- Folding carrying handle on the end wall of a drone's cargo box. Datum: middle of its pivot line.
- Pivots: two 2 mm steel pins on that line, 36 mm either side of the middle, each between lugs 5.1 mm apart.
- The wall lies 5 mm behind the pivot line, and a rim 3.1 mm above it. The rim reaches 4 mm in front of the line over the pivots, and is cut back to 2 mm behind it between them.
- Hangs flat against the wall in flight; swings out to horizontal for carrying.
- Load: the whole loaded craft, 55 N, on a few bare or gloved fingers.
- Frost, sun and wet grass.
- 2,000 a year.

A U-shaped loop of round bar is kind to fingers and needs no separate draft, since the mould parts in its middle plane. The bar is 4.4 mm thick. With 55 N spread along the 72 mm between its legs, the moment is 55 x 72 / 8 = 495 N mm and the stress 59 MPa. That asks for glass-filled nylon; plain polypropylene would yield. A hook at mid-span would double the figure, so that case needs a test.

The bar lies 28 mm from the pivot line and leaves an opening about 68 mm wide for three bare fingers or two gloved ones. Gloves set the depth: with the handle level, 28 + 2 - 2.2 = 27.8 mm lies between the bar and the rim, and a gloved finger needs about 25 mm. A bar at 18 mm would leave only 17.8 mm. The depth costs some stress in the legs: if the level handle takes the whole 55 N, they bear on the rim 4 mm in front of the pivots, and each bends with 27.5 x (28 - 4) = 660 N mm, or 79 MPa. Damp glass-filled nylon bears about 100 MPa. The corners are rounded to a 4 mm radius on the bar's centreline.

Each leg ends in an eye, 5.4 mm across and 4.5 mm long. It turns 0.4 mm below the rim, with 0.3 mm of play at each lug. The 2.2 mm pin holes are drilled in a jig after moulding, which saves two side cores in the tool.

The part in OpenSCAD (millimetres):

```openscad
/* Handle. */

$fn = 96;

PIN_D = 2;
HANDLE_HALF = 36;
HANDLE_DROP = 28;  // room for gloved fingers
HANDLE_BAR = 4.5;
KNUCKLE_R = 2.7;
BAR_R = HANDLE_BAR / 2 - 0.05;
BEND_R = 4;
eps = 0.01;

// Lying flat; the pivot is the x axis.
module handle_moulding() {
    for (side = [0, 1]) mirror([side, 0, 0]) {
        // leg
        translate([HANDLE_HALF, 0, 0])
            rotate([90, 0, 0])
                cylinder(r = BAR_R, h = HANDLE_DROP - BEND_R + eps);
        // bend
        translate([HANDLE_HALF - BEND_R, BEND_R - HANDLE_DROP, 0])
            rotate([0, 0, -90])
                rotate_extrude(angle = 90)
                    translate([BEND_R, 0])
                        circle(r = BAR_R);
        // knuckle
        translate([HANDLE_HALF, 0, 0])
            rotate([0, 90, 0])
                cylinder(r = KNUCKLE_R, h = HANDLE_BAR, center = true);
    }
    // grip
    translate([0, -HANDLE_DROP, 0])
        rotate([0, 90, 0])
            cylinder(r = BAR_R, h = 2 * (HANDLE_HALF - BEND_R + eps), center = true);
}

module handle_holes() {
    for (way = [-1, 1])
        translate([way * (HANDLE_HALF + HANDLE_BAR / 2 + 0.5), 0, 0])
            rotate([0, -90 * way, 0])
                cylinder(d = PIN_D + 0.2, h = HANDLE_BAR + 1.5 + 0.5);
}

difference() {
    handle_moulding();
    handle_holes();
}
```
